First link of a robot's digit: it turns on a root joint and carries the drive of the next joint. The two axes are square to each other, 44 mm apart. Eight a year.

At the root it sits on a 4 mm shaft with a 0.5 mm flat, in the space from −4.2 to +1.8 mm of the joint's middle, between a sensor and a gear; the gear, on the plus side, lies toward the link's back. The root's ears end 7 mm from the axis. On the index and little finger they end flat toward the middle of the hand and round on the outer side, and the link turns there from 3 degrees inward to 15 outward; on the thumb they are round, and it bends 90.

At the next joint, a 4 mm shaft carries a stack 12.3 mm wide. Its gear motor, 12 wide, 10 thick and 25.2 long with its end boss, points at that shaft, with its face 9.5 mm from it. The motor has a 4 mm boss and two M1.6 threads 9 mm apart. It goes in from the palm side, where a separate lid closes it. A pair of wires, 0.9 mm across both, leaves at its tail.

On the back, a wire link may be screwed on with M2, at 14 or 28 mm from the root. Neighbouring digits stand 24 mm apart. Peak torque is 0.25 N m at either joint.

The link has to be gearbox, motor mount and bone in one, so its width follows from the joint: a 12.4 mm gap plus two ears of 1.8 mm makes 16 mm. That leaves 8 mm to the next digit. Walls this thin call for 7075, with nearly twice the yield of 6061, milled in five set-ups.

The motor's pocket is as wide as the gap and 25.5 mm long, open to the palm, with a 1.8 mm back. A 1.7 mm cross wall takes the two motor screws. The pocket's front corners are relieved, because the gearbox is square and a cutter is round. The rim is let down for the lid, and a 2.4 mm hole in the back passes the wires.

At the root is a lug 5.8 mm thick with a D bore. Two small round reliefs end its flat, so it can be milled. The body starts 7.5 mm from the axis, 0.5 clear of the root's ears while the finger is straight. At 3 degrees inward its corner, 8 mm off the middle, rises to 7.5 cos 3° − 8 sin 3° = 7.07 mm from the axis's level, which leaves only 0.07 mm. Milling to 0.1 mm on each part can use that up, so the body's end, and the lid's with it, must go back 0.3 mm, which leaves 0.37 mm there and a 1.2 mm wall behind the motor. Both M2 holes are in every piece, so one link serves all eight places.

The model, in CadQuery:

```python
"""Knuckle. The first link of a digit, whose two joints are square to each other. A screw in its back takes the spread wire."""

import math
import cadquery as cq

HUB_GAP = 0.03
RUNNING_PLAY = 0.05
SHAFT_FLAT = 0.5  # depth of the flats that carry torque
SCREW_CLEAR = 1.8  # M1.6

# finger motor
MOTOR_WIDE = 12
MOTOR_BOSS = 4
MOTOR_SCREWS = 9
MOTOR_FACE = 9.5
SHAFT = 4

# phalanx
LENGTH = 44
WIDE = 16
THICK = 14
EDGE = 1.5
GAP = 12.4
WALL = 7.8
FLOOR = 5.2
TAIL = 35
FREE = 7.5
LUG = (-4, 1.8)
LUG_R = 3.8
RELIEF = (1.6, 60)
KEY = 2.1
WAY = 2.4

POSTS = {"little": -14, "ring": -28}
POST_HOLE = 2
LINK_TOP = LENGTH - FREE


def finger_lug():
    """The lug that a link is driven by, beside the wheel. The flat of its D bore runs out into two reliefs, so that a cutter can make it."""
    d = SHAFT + HUB_GAP
    flat = SHAFT / 2 - SHAFT_FLAT + HUB_GAP
    reach = math.sqrt(SHAFT_FLAT * (d - SHAFT_FLAT))
    chord = math.sqrt((d / 2) ** 2 - flat**2)
    thick = LUG[1] - LUG[0]
    side = cq.Workplane("YZ", origin=(LUG[0], 0, 0))
    lug = (
        side.moveTo(-LUG_R, -FREE)
        .lineTo(LUG_R, -FREE)
        .lineTo(LUG_R, 0)
        .threePointArc((0, LUG_R), (-LUG_R, 0))
        .close()
        .extrude(thick)
    )
    bore = (
        side.moveTo(-flat, -chord)
        .threePointArc((d / 2, 0), (-flat, chord))
        .close()
        .extrude(thick)
    )
    reliefs = (
        side.center(KEY / 2 - flat, 0)
        .slot2D(2 * reach + KEY, KEY, 90)
        .extrude(thick)
    )
    return lug.cut(bore).cut(reliefs)


def finger_fork(top, fit=RUNNING_PLAY):
    """Two ears round a joint, and the link's body up to top."""
    r = THICK / 2
    fork = (
        cq.Workplane("XZ")
        .moveTo(r, 0)
        .lineTo(r, top)
        .lineTo(-r, top)
        .lineTo(-r, 0)
        .threePointArc((0, -r), (r, 0))
        .close()
        .extrude(WIDE / 2, both=True)
    )
    gap = cq.Workplane(origin=(0, 0, -r)).box(
        THICK, GAP, r + WALL, centered=(True, True, False)
    )
    pin = cq.Workplane("XZ").circle((SHAFT + fit) / 2).extrude(WIDE, both=True)
    return fork.cut(gap).cut(pin)


def motor_room(corner=RELIEF[0]):
    """The pocket of a finger motor, open toward -x, with a slot for its boss. The front corners are relieved for the square gearbox."""
    depth = THICK + FLOOR
    boss = MOTOR_BOSS / 2 + RUNNING_PLAY
    inward = (corner - RUNNING_PLAY) * math.cos(math.radians(RELIEF[1]))
    behind = (corner - RUNNING_PLAY) * math.sin(math.radians(RELIEF[1]))
    room = (
        cq.Workplane(origin=(-THICK, 0, MOTOR_FACE))
        .box(depth, GAP, TAIL - MOTOR_FACE, centered=(False, True, False))
        .edges("|X")
        .fillet(corner)
    )
    slot = cq.Workplane(origin=(-THICK, 0, WALL)).box(
        THICK + boss, 2 * boss, MOTOR_FACE - WALL, centered=(False, True, False)
    )
    y, z = MOTOR_WIDE / 2 - inward, MOTOR_FACE + behind
    corners = (
        cq.Workplane("YZ", origin=(-THICK, 0, 0))
        .pushPoints([(y, z), (-y, z)])
        .circle(corner)
        .extrude(depth)
    )
    screws = (
        cq.Workplane(origin=(0, 0, WALL))
        .pushPoints([(0, MOTOR_SCREWS / 2), (0, -MOTOR_SCREWS / 2)])
        .circle(SCREW_CLEAR / 2)
        .extrude(MOTOR_FACE + corner - WALL)
    )
    return room.union(slot).union(corners).union(screws)


def lidded_drive(top=LINK_TOP):
    """A fork with its motor pocket, whose rim is let down for the lid."""
    lid = cq.Workplane(origin=(-THICK, 0, MOTOR_FACE)).box(
        THICK - FLOOR, 2 * WIDE, top - MOTOR_FACE, centered=(False, True, False)
    )
    return finger_fork(top).cut(motor_room()).cut(lid)


link = lidded_drive().translate((0, 0, -LENGTH)).union(finger_lug())

# Rounds the two long edges of a link's back.
back = (
    cq.Workplane(origin=(-THICK, 0, -2 * LENGTH))
    .box(1.5 * THICK, WIDE, 4 * LENGTH, centered=(False, True, False))
    .edges("|Z")
    .fillet(EDGE)
)
link = link.intersect(back)

lead_way = (
    cq.Workplane("YZ")
    .center(0, TAIL - WAY / 2 - 0.1 - LENGTH)
    .circle(WAY / 2)
    .extrude(THICK / 2)
)
posts = (
    cq.Workplane("YZ")
    .pushPoints([(0, z) for z in POSTS.values()])
    .circle(POST_HOLE / 2)
    .extrude(THICK)
)

result = link.cut(lead_way).cut(posts)
```
